- A hoist's lower hook hangs by its threaded shank from this part, which rests on a thrust ball bearing and turns with the hook.
- Datum: the bearing's upper face, heights upward.
- Bearing washer: 25 mm bore, 41.5 mm outside.
- Shank: M24 × 2, with full thread from 5 mm to 27.5 mm.
- A 5 mm spring pin, 36 mm long, goes crosswise through the shank at 23 mm and must lock the two together. The shank is drilled beforehand, so its angle to the tightened thread is not known.
- Room in the chain block: 42.5 mm diameter, 30 mm high.
- Load: 19.6 kN, and four times that before breaking.
- Greased, with some dust.
- Make 3,000 a year.

The pin's hole meets the tightened nut at any angle, so a cross hole drilled beforehand would not line up. The nut is castled instead. Four slots, 5 mm wide, let the pin in after at most a quarter turn back, which is 0.5 mm of thread. Their floor at 19.5 mm lies 1 mm below the pin, enough for that.

Below the slots, 14.5 mm of unbroken thread engage the shank. Sheared at the 22.7 mm pitch diameter, over half of each pitch, they bear 19.6 kN / (π × 22.7 × 14.5 / 2 mm²) = 38 MPa, or 152 MPa at four times the load.

The outside is a plain 40 mm cylinder. It covers most of the bearing's washer and turns with 1.25 mm to spare all round. The height of 29 mm leaves 1 mm under the room's roof.

I turn and tap it from bar that is already quenched and tempered, so no hardening distorts the thread. The slots are milled, and the nut is blackened.

The model, in OpenSCAD:

```openscad
// Hook nut.

$fn = 96;

SHANK_THREAD = 24;
SHANK_PIN_D = 5;
NUT_D = 40;
NUT_PIN = 23;
NUT_SLOT_FLOOR = NUT_PIN - 3.5;
HOOK_NUT_H = 29;
LEAD = 1;
eps = 0.01;

module hole(d, start, end) {
    translate([0, 0, start - eps])
        cylinder(d = d, h = end - start + 2 * eps);
}

// A round blank, chamfered at both ends.
module nut_blank() {
    rotate_extrude()
        polygon([
            [0, 0],
            [NUT_D / 2 - LEAD, 0],
            [NUT_D / 2, LEAD],
            [NUT_D / 2, HOOK_NUT_H - LEAD],
            [NUT_D / 2 - LEAD, HOOK_NUT_H],
            [0, HOOK_NUT_H]
        ]);
}

module slot(length, width, start, end) {
    translate([-length / 2, -width / 2, start])
        cube([length, width, end - start + eps]);
}

difference() {
    nut_blank();
    hole(SHANK_THREAD, 0, HOOK_NUT_H);
    for (angle = [0, 90])
        rotate([0, 0, angle])
            slot(2 * NUT_D, SHANK_PIN_D, NUT_SLOT_FLOOR, HOOK_NUT_H);
}
```
